Each side of our toy rover has a solar panel on a tilting wing. You design the wing's arm; 40,000 a year.

It hangs in two upright brackets, 3 mm thick and 6 mm apart. Each has a round 5.6 mm hole with two notches, 3.15 mm wide: one level and outward, ending 5 mm from the hole's centre, the other inward and 40° down, ending at 4.5 mm. The arm must turn in the hole and lock in either notch. The bracket's head is round, 7 mm in radius, centred 0.8 mm outboard of the hole.

Measured outward from the arm's pivot, the 46 mm square, 7 g panel is centred at 31.5 mm, on a foam pad 22 mm long and 24 mm wide centred at 26.5 mm. Solder joints under the panel, 13 mm out, begin at least 16 mm to either side of the middle.

The notches call for a flat ear about 3 mm thick, so the whole arm is one piece of laser-cut 3 mm plywood and needs no pin.

The ears are 4.5 mm wide. Corner to corner that is √(4.5² + 3²) = 5.4 mm, which turns in the 5.6 mm hole, and the flat sides slide into the notches. They span 19 mm and stand 3.5 mm out of each bracket, so they cannot slip out sideways.

A neck 5.8 mm wide runs between the brackets with 0.2 mm of play. It reaches 10 mm from the pivot before the arm widens. Locked in the raised notch, the arm moves 2.25 mm inward, and its wide part then clears the round bracket heads by about 0.1 mm; a shorter neck would hit them.

The wide part, 30 × 28 mm, backs the whole pad and stays 2 mm clear of the solder joints.

The part in build123d (millimetres):

```python
"""Wing carrier."""

from build123d import *

PLY = 3  # basswood plywood, one sheet for every wooden piece; the slots follow the thickness of each batch
BRACKET_GAP = 6
EAR_W, EAR_SPAN, EAR_R = 4.5, 19, 1
NECK_W = BRACKET_GAP - 0.2  # it runs free between the brackets
CARRIER_W, CARRIER_L, CARRIER_FROM, CARRIER_R = 30, 28, 10, 2
OUTWARD = (Align.MIN, Align.CENTER)

with BuildPart() as carrier:
    with BuildSketch():
        RectangleRounded(EAR_W, EAR_SPAN, EAR_R)
        Rectangle(CARRIER_FROM, NECK_W, align=OUTWARD)
        with Locations((CARRIER_FROM, 0)):
            RectangleRounded(CARRIER_W, CARRIER_L, CARRIER_R, align=OUTWARD)
    extrude(amount=PLY)

result = carrier.part
```
